Our wire-cut spark-erosion machine is levelled by four M16 bolts. The tip of each presses on a loose pad on the workshop floor. Please design that pad.
- Load: the machine (1,650 kg) and its work (450 kg) may stand on two diagonal corners, so one pad takes 2,100 x 9.81 / 2 = 10.3 kN.
- Pressure on the concrete: 5 N/mm² at most.
- The bolt's tip is 16 mm across. It turns on the pad during levelling and must not wander off.
- With the bed let right down, its flat sole rests on the pad, no more than 8 mm above the floor. The tip then stands 5 mm higher than the sole.
- Round each bolt the sole has a pocket 40 mm across and 10 mm deep.
- Emulsion may drip on the floor.
- We need 240 a year.

The pad has to spread 10.3 kN over concrete and keep a turning bolt in its place. It is turned from S235 bar and blackened.

- **Sole:** 60 mm across, 58 inside its chamfer. 10,300 / 2,642 mm² = 3.9 N/mm². A 50 mm pad with the same chamfer would give 5.7, over the limit.
- **Rim:** 5 mm thick. It reaches 10 mm beyond the bed's pocket all round, so the lowered bed has a seat. As a strip 13 mm long outside the cup it sees 3.9 x 13² / 2 / (5² / 6) = 79 N/mm², well within S235.
- **Cup:** 32 mm across and 12 high. It enters the pocket with 4 mm to spare all round and 3 mm above.
- **Seat for the tip:** a recess 17 mm across and 2 deep holds the 16 mm tip. Its floor lies 10 mm up, which puts the tip 5 mm above the lowered sole.

The model, in CadQuery:

```python
"""Levelling pad."""

import cadquery as cq

BED_Z = (5, 467)
PAD_D = 60
PAD_CUP = (32, 12)
PAD_SEAT = (17, 10)

pad = (
    cq.Workplane("XY")
    .circle(PAD_D / 2)
    .extrude(BED_Z[0])
    .faces("<Z")
    .edges()
    .chamfer(1)
    .faces(">Z")
    .workplane()
    .circle(PAD_CUP[0] / 2)
    .extrude(PAD_CUP[1] - BED_Z[0])
    .faces(">Z")
    .edges()
    .chamfer(1)
    .faces(">Z")
    .workplane()
    .hole(PAD_SEAT[0], PAD_CUP[1] - PAD_SEAT[1])
)

result = pad
```
